Two air hoses, 8 mm each, wind round the neck of a robot wrist as its tool turns. A pair of guards, one on each side, keeps them off the gear unit at the end of the neck.

- Datum: neck axis, and the rear face of a fixed ring 200 mm across and 19 mm wide.
- Fixing points: two radial M6 screws, 28° each side of the guard's middle, 9.5 mm from the datum.
- The gear unit's flange is 168 mm across and lies 57 to 75 mm from the datum. Beyond it turns a tool disc, up to 350° each way, which is 200 mm across from 93 mm on.
- Free space round the ring: 70° each side of the middle.
- A housing sweeps past one end of each guard, the opposite end on the other side. There, beyond 45° from the middle, keep the first 22 mm from the datum clear.
- Dusty hall, hosed down; hoses rub on it.
- 3,000 a year.

The hoses only need a smooth edge to ride on, so a curved sheet is enough. I use 1.9 mm DC01 steel, laser cut flat with its holes, then rolled to 100 mm inside radius to lie on the ring. Tumbling takes the sharp edges off before powder coating, since hoses rub there.

The guard is 90 mm wide. It passes 16 mm outside the gear unit's flange and ends 3 mm short of the tool disc's full diameter, a gap too small for an 8 mm hose. At 56 mm it would stop just short of the flange, and hoses would bridge 37 mm from its edge to the tool disc, both at about 100 mm radius. They stay clear of the flange at 84 mm only while they cross fairly straight: a tight hose that goes more than about 65° round the neck on its way across sinks onto the flange, and far into the tool's turn it does.

It spans 136°, or 68° each side, inside the free 70°. The swept corner is cut back 25 mm from 39° outward, with a short slant leading into it. Only one end needs that cut, but I make both ends alike so that one shape serves both sides of the neck. Two 6.6 mm holes take the M6 screws.

The model, in CadQuery:

```python
"""Hose guard."""

import math
import cadquery as cq

CLEAR = {3: 3.4, 4: 4.5, 5: 5.5, 6: 6.6, 8: 9, 10: 11, 12: 13.5, 16: 17.5, 24: 25}
GUARD_D = 200
GUARD_W = 19.05
SHELL = dict(span=136, w=90, t=1.9, screws=(-28, 28), shoulder=34, step=39, cut_back=25)


def polar(r, angle):
    return r * math.cos(math.radians(angle)), r * math.sin(math.radians(angle))


def radial(r, angle, z):
    """A work plane on a cylinder about z, looking outward."""
    return cq.Workplane(cq.Plane(origin=(*polar(r, angle), z), xDir=(0, 0, 1), normal=(*polar(1, angle), 0)))


def band(r0, r1, z0, z1, start, span):
    """A part of a ring about z."""
    return (
        cq.Workplane("XZ")
        .polyline([(r0, z0), (r1, z0), (r1, z1), (r0, z1)])
        .close()
        .revolve(span, (0, 0), (0, 1))
        .rotate((0, 0, 0), (0, 0, 1), start)
    )


def make_hose_guard():
    """One of two shells round the neck, which keep the tool's hoses off the gear unit at its end."""
    r = GUARD_D / 2
    shoulder, step, cut_back = SHELL["shoulder"], SHELL["step"], SHELL["cut_back"]
    half = math.radians(step - shoulder) * (GUARD_D + SHELL["t"]) / 4
    part = band(r, r + SHELL["t"], 0, SHELL["w"], -SHELL["span"] / 2, SHELL["span"])
    for side in (-1, 1):
        part = part.cut(band(r - 5, r + 5, 0, cut_back, min(side * step, side * 90), 90 - step))
        slant = (
            radial(r - 8, side * (shoulder + step) / 2, 0)
            .polyline([(0, side * half), (cut_back, -side * half), (cut_back, -side * 2 * half), (0, -side * 2 * half)])
            .close()
            .extrude(16)
        )
        part = part.cut(slant)
    for angle in SHELL["screws"]:
        part = part.cut(radial(r - 5, angle, GUARD_W / 2).circle(CLEAR[6] / 2).extrude(10))
    return part


result = make_hose_guard()
```
